This is the foot housing of a small desktop robot; everything else stands on it. Heights are from the desk, angles anticlockwise from +x seen from above, front at 270°.
- Top: takes a deck disc of radius 47.2, 3 thick, its top at 42.5, with M3 screws on radius 43 at 0°, 130° and 220°. Over the two front holes the deck is grooved underneath, up to 40.0. The torso's three M3 screws, with 5.7 mm heads, and their driver must pass upward on radius 43 at 25°, 155° and 270°, through ways 6.4 mm wide.
- Bottom, at 5.5: a floor of radius 54.5 with a lip of radius 52.16, 2.5 high, which has 10 mm gaps at the screws and is left out from 55° to 125°; M3 screws on radius 49 at 55°, 125°, 225° and 315°.
- Front, height 35.5: an infrared receiver at 252° (head 11.5, body 8 x 10 long, seated at radius 48.5) and a spare 8.5 hole at 288°.
- Back: a snap-in switch (19 x 12.7) at x = -8.5 and an M8 socket at x = 12.5. A finger on the switch should press the robot down.
- Load: 3.8 N m of tilt at the deck. Surfaces reach 50 °C. 50 a year.

Everything here hangs on one round wall, so I print it in PETG, upright and open at both ends, with walls of about 2.4 mm. It is thinner in places: about 1.9 mm at both edges of the bead and behind the receiver's spot face, 1.6 mm in the rim round the deck, and 1.1 mm where the spot face cuts that rim. PETG stands 50 °C, and no mould is needed for 50 a year.

The outside swells to 117 mm, then steps in over a bead to a 98 mm collar. The deck drops into a rebate with 0.2 mm of play and rests on a 2 mm ledge and three lugs. Ledge and lugs slope underneath, so they print without supports. All seven screws get heat-set inserts in 4 mm holes, 6.5 deep.

The back panel leans 35° upward in a recess, so part of the finger's push goes into the desk. Its roof rises at 45° to print clean.

The receiver's head needs a flat spot face, which cuts into the curved collar. A 16 mm wide pad inside keeps the wall whole there; the spare hole has the same pad.

The model, in build123d:

```python
"""Base."""

import math
from build123d import *

WALL = 2.4
PLATE = 2.5
PUSH = 0.2
LEAD_IN = 0.5
BOSS_D = 8.8
INSERT_D = 4
INSERT_HOLE = 6.5
M3_HEAD = 6.4
FOOT_H = 3
FLOOR_R, FLOOR_LIP = 54.5, 2.5
BASE_Z = FOOT_H + PLATE
BASE_FLANK = [(55, BASE_Z), (58.5, 15), (52.8, 28.5)]  # radius, height
FLOOR_SEAT_R = BASE_FLANK[0][0] - 1.1 * WALL  # the bore that takes the floor's lip
BEAD = [(52.8, 32), (49, 34)]
WAIST_R, BASE_TOP, BASE_DECK = 49, 42.5, 3
REBATE_R, LEDGE_W, BASE_DECK_Z = 47.4, 2, BASE_TOP - BASE_DECK  # the deck's seat
LUG_CIRCLE, LUG_ANGLES = 43, (0, 130, 220)  # uneven, so that the deck fits one way
FLOOR_CIRCLE, FLOOR_ANGLES = 49, (55, 125, 225, 315)  # uneven, so that the floor fits one way
FRONT_HOLE_D, FRONT_HOLE_Z, FRONT_HOLE_ANGLE = 8.5, 35.5, 18
SENSOR_D = 11.5
SENSOR_IN = 10
SENSOR_SEAT = 48.5
FRONT_PAD_W, FRONT_PAD_Z = 16, 28.5  # behind each front hole
PANEL_Y, PANEL_W, PANEL_H, PANEL_Z, PANEL_LEAN = 49, 41, 17, 22, 35  # for switch and socket; it faces up, so that a finger presses the robot onto its feet
SWITCH_X, SWITCH_CUT, JACK_X, JACK_D = -8.5, (19, 12.7), 12.5, 8  # 21 x 15 rocker switch and 5.5 x 2.1 socket with M8 thread
TORSO_CIRCLE, TORSO_ANGLES = 43, (25, 155, 270)  # uneven, so that the torso fits one way
UP = (Align.CENTER, Align.CENTER, Align.MIN)
DOWN = (Align.CENTER, Align.CENTER, Align.MAX)
PANEL = Plane((0, PANEL_Y, PANEL_Z), (1, 0, 0), (0, math.cos(math.radians(PANEL_LEAN)), math.sin(math.radians(PANEL_LEAN))))


def polar(radius, angle):
    return radius * math.cos(math.radians(angle)), radius * math.sin(math.radians(angle))


def level(z):
    return Plane.XY.offset(z)


def front_hole(side):
    """The seat of a front hole in the base's collar, its normal outward."""
    way = (*polar(1, -90 + side * FRONT_HOLE_ANGLE), 0)
    return Plane(Vector(way) * SENSOR_SEAT + (0, 0, FRONT_HOLE_Z), z_dir=way)


def turned(profile):
    """A solid of revolution about Z from (radius, height) corners."""
    with BuildPart() as part:
        with BuildSketch(Plane.XZ):
            Polygon(*profile, align=None)
        revolve(axis=Axis.Z)
    return part.part


def socket_bore(d, depth):
    """A bore from z = 0 downward, with a lead-in at its mouth."""
    return turned([(0, -depth), (d / 2, -depth), (d / 2, -LEAD_IN), (d / 2 + LEAD_IN, 0), (0, 0)])


def base_body(inset=0):
    """The base's outer shape, or the room in it."""
    flank = [(r - inset * 1.1, z) for r, z in BASE_FLANK]
    with BuildPart() as part:
        with BuildSketch(Plane.XZ):
            with BuildLine():
                ThreePointArc(*flank)
                if inset:
                    Line(flank[-1], (WAIST_R - inset, BEAD[-1][1]))
                else:
                    ThreePointArc(flank[-1], *BEAD)
                Polyline((WAIST_R - inset, BEAD[-1][1]), (WAIST_R - inset, BASE_TOP), (0, BASE_TOP), (0, BASE_Z), flank[0])
            make_face()
        revolve(axis=Axis.Z)
    return part.part


bore, ledge, lug, lug_z = WAIST_R - WALL, REBATE_R - LEDGE_W, LUG_CIRCLE - BOSS_D / 2, BASE_DECK_Z - INSERT_HOLE - 1
eave, sill = (PANEL.from_local_coords((0, side * PANEL_H / 2)) for side in (-1, 1))
with BuildPart() as base:
    add(base_body())
    add(base_body(WALL), mode=Mode.SUBTRACT)
    # A ledge and three lugs for the deck, sloped underneath so that they print clean
    with BuildPart():
        with BuildSketch(level(BASE_DECK_Z)):
            for angle in LUG_ANGLES:
                SlotCenterPoint(polar(LUG_CIRCLE + 7, angle), polar(LUG_CIRCLE, angle), BOSS_D)
        extrude(amount=BASE_Z - BASE_DECK_Z)
        add(turned([(0, BASE_Z), (lug + lug_z - BASE_Z, BASE_Z), (lug - 1, lug_z + 1), (0, lug_z + 1)]), mode=Mode.SUBTRACT)
        add(turned([(ledge, BASE_DECK_Z), (ledge, BASE_DECK_Z - 1), (WAIST_R, BASE_DECK_Z - 1 - WAIST_R + ledge), (WAIST_R, BASE_DECK_Z)]))
        # An upright seat for the floor's lip, bosses for its screws, and the housing of the back panel
        add(turned([(FLOOR_SEAT_R, BASE_Z), (FLOOR_R, BASE_Z), (FLOOR_R, BASE_Z + FLOOR_LIP), (FLOOR_SEAT_R, BASE_Z + FLOOR_LIP)]))
        with BuildSketch(level(BASE_Z)):
            for angle in FLOOR_ANGLES:
                SlotCenterPoint(polar(FLOOR_CIRCLE + 5, angle), polar(FLOOR_CIRCLE, angle), BOSS_D)
        extrude(amount=INSERT_HOLE + WALL)
        with Locations(PANEL.location * Pos(0, -PANEL_H / 2 - WALL - 1, -WALL)):
            Box(PANEL_W + 2 * WALL, 2 * PANEL_H, PANEL_H, align=(Align.CENTER, Align.MIN, Align.MIN))
        add(base_body(WALL / 2), mode=Mode.INTERSECT)
    # A pad behind each front hole, sloped underneath, which keeps the wall whole under the sensor's seat
    with BuildPart():
        with Locations(front_hole(-1), front_hole(1)):
            Box(FRONT_PAD_W, 2 * FRONT_HOLE_Z, 2 * SENSOR_IN)
        add(turned([(bore, BEAD[-1][1]), (bore, FRONT_PAD_Z), (bore + FRONT_PAD_Z - BASE_Z, BASE_Z), (bore + FRONT_PAD_Z - BASE_Z, BEAD[-1][1])]), mode=Mode.INTERSECT)
        add(base_body(WALL / 2), mode=Mode.INTERSECT)
    # The panel's recess, with a level sill and a roof at 45 degrees
    with BuildSketch(Plane.YZ):
        Polygon((sill.Y, sill.Z), (eave.Y + PANEL_H, sill.Z), (eave.Y + PANEL_H, eave.Z + PANEL_H), (eave.Y, eave.Z), align=None)
    extrude(amount=PANEL_W / 2, both=True, mode=Mode.SUBTRACT)
    with BuildSketch(PANEL):
        with Locations((SWITCH_X, 0)):
            Rectangle(SWITCH_CUT[0] + 2 * PUSH, SWITCH_CUT[1] + 2 * PUSH)
        with Locations((JACK_X, 0)):
            Circle(JACK_D / 2 + PUSH)
    extrude(amount=-WALL, mode=Mode.SUBTRACT)
    with Locations((0, 0, BASE_TOP)):
        add(socket_bore(2 * REBATE_R, BASE_DECK), mode=Mode.SUBTRACT)
    # Holes for inserts, and notches for the driver that reaches the torso's screws
    with Locations(*[(*polar(LUG_CIRCLE, a), BASE_DECK_Z) for a in LUG_ANGLES]):
        Cylinder(INSERT_D / 2, INSERT_HOLE, align=DOWN, mode=Mode.SUBTRACT)
    with Locations(*[(*polar(FLOOR_CIRCLE, a), BASE_Z) for a in FLOOR_ANGLES]):
        Cylinder(INSERT_D / 2, INSERT_HOLE, align=UP, mode=Mode.SUBTRACT)
    with Locations(*[(*polar(TORSO_CIRCLE, a), BASE_DECK_Z) for a in TORSO_ANGLES]):
        Cylinder(M3_HEAD / 2, BASE_DECK, align=DOWN, mode=Mode.SUBTRACT)
    # The two front holes; the sensor's head sits on a spot face
    with Locations(front_hole(-1), front_hole(1)):
        Cylinder(FRONT_HOLE_D / 2, 2 * SENSOR_IN, mode=Mode.SUBTRACT)
    with Locations(front_hole(-1)):
        Cylinder(SENSOR_D / 2 + PUSH, SENSOR_IN, align=UP, mode=Mode.SUBTRACT)

result = base.part
```
